Background: each side of a warehouse robot has an arm that swings 3° each way on a pivot, with a drive wheel at one end and a castor at the other. One design should serve both sides; 1,000 a year. Datum: wheel axle, x rearward, y up, mm.

Requirements:
- Wheel gearbox at (0, 0): ⌀106 pilot, six M8 screws on ⌀124, 100 N m peak.
- Pivot boss at (180, −40): ⌀36 spigot.
- Castor pad: 10 mm plate from y = 0 to 10, x = 294 to 386, with a nose reaching x = 278 and a 40 mm tab at x = 340. The castor's own plate is bolted under the pad, from x = 298 to 382, with its edge 4 mm from the arm. Pad and boss are steel, and stay on the arm for good.
- The castor carries 1,400 N, up to 77 mm inboard of the arm's middle when it trails inward.
- A rubber stop hangs 87 above the axle, and the arm should meet it after 9 of rise.
- 24 mm of room across, between frame and wheel.
- Indoors, on dry floors.

The castor hangs beside the arm, so twist governs: 1,400 N × 77 mm = 108 N m. I use 10 mm S355 and make the arm 82 mm deep where the pad's weld begins. Shear there is 108,000 / (0.31 × 82 × 10²) = 42 MPa. Behind that point the pad shares the load, and the arm tapers toward its tail.

The upper edge stands 8 to 12 mm above the pad, which leaves a land for 6 mm fillet welds. Under the pad, beside the castor's plate, the weld is held to 4 mm: a 6 mm one would keep the plate from seating. The pad's tab goes into a slot with 0.2 mm of play, so the pad locates itself for welding.

Around the gearbox the arm is a disc of 78 mm radius. Its top meets the rubber stop after 87 − 78 = 9 mm.

The profile is laser-cut. The gearbox seat and its bolt holes are then milled in one set-up, since they must be concentric. Both faces of the seat have a lead-in, so the same flat plate serves left and right. It's zinc-plated after welding, with the seat masked.

CAD program (build123d, mm):

```python
"""Rocker arm. Its origin is on the axle, and y points up; the same plate serves both sides."""

import math
from build123d import *

PLATE_T = 5
BRIDGE_X = 340
BRIDGE_TOP = 105
TAB_PLAY = 0.2
CASTOR_TOP = BRIDGE_TOP - PLATE_T
WHEEL_D = 200
AXLE_Z = WHEEL_D / 2
ARM_T = 10
ARM_R = 78
ARM_BORE_D = 106
ARM_BOLT_R = 62
ARM_EYE_R = 26
ARM_TAIL_H = 38
PIVOT_X = 180
PIVOT_Z = 60
BOSS_SPIGOT_D = 36
ARM_SADDLE_X, ARM_HEEL_X, ARM_KNEE_X, ARM_CREST, ARM_LAND = 146, 290, 310, 12, 8
PAD_W = 92
PAD_TAB = 40
DOWN = (Align.CENTER, Align.CENTER, Align.MAX)
CLEAR = {3: 3.4, 4: 4.5, 5: 5.5, 6: 6.6, 8: 9, 10: 11}


def polar(r, angle, about=(0, 0)):
    return (about[0] + r * math.cos(math.radians(angle)), about[1] + r * math.sin(math.radians(angle)))


def circle_of(r, count, start=0, about=(0, 0)):
    return [polar(r, start + 360 * k / count, about) for k in range(count)]


ARM_HOLES = circle_of(ARM_BOLT_R, 6)


def drill(points, d, top, depth, plane=Plane.XY):
    """Holes in the open part, from the height top over the plane down by depth."""
    if points:
        with Locations(*[plane.location * Pos(x, y, top) for x, y in points]):
            Cylinder(d / 2, depth, align=DOWN, mode=Mode.SUBTRACT)


def lead_in(points, d, top, size=0.5, plane=Plane.XY):
    with Locations(*[plane.location * Pos(x, y, top) for x, y in points]):
        Cone(d / 2 - size, d / 2 + size, 2 * size, align=DOWN, mode=Mode.SUBTRACT)


eye, top, tail = (PIVOT_X, PIVOT_Z - AXLE_Z), CASTOR_TOP + ARM_T - AXLE_Z, BRIDGE_X + PAD_W / 2
belly = eye[1] - ARM_EYE_R
with BuildPart() as part:
    with BuildSketch() as plan:
        Polygon((0, belly + 10), (PIVOT_X, belly), (ARM_HEEL_X, belly + 6), (ARM_KNEE_X, top - ARM_TAIL_H), (tail, top - ARM_T - ARM_LAND), (tail, top + ARM_LAND),
                (ARM_HEEL_X, top + ARM_CREST), (ARM_SADDLE_X, top + ARM_CREST), (0, ARM_R - 4), align=None)
        fillet([v for v in plan.vertices() if 0 < v.X < tail], 30)
        fillet(plan.vertices().group_by(Axis.X)[-1], 5)
        Circle(ARM_R)
        with Locations((BRIDGE_X, top - ARM_T / 2)):
            Rectangle(PAD_TAB + TAB_PLAY, ARM_T + TAB_PLAY, mode=Mode.SUBTRACT)
    extrude(amount=ARM_T)
    drill([(0, 0)], ARM_BORE_D, ARM_T, ARM_T)
    lead_in([(0, 0)], ARM_BORE_D, ARM_T)
    lead_in([(0, 0)], ARM_BORE_D, 0, plane=Plane(origin=(0, 0, 0), z_dir=(0, 0, -1)))
    drill(ARM_HOLES, CLEAR[8], ARM_T, ARM_T)
    drill([eye], BOSS_SPIGOT_D + TAB_PLAY, ARM_T, ARM_T)

result = part.part
```
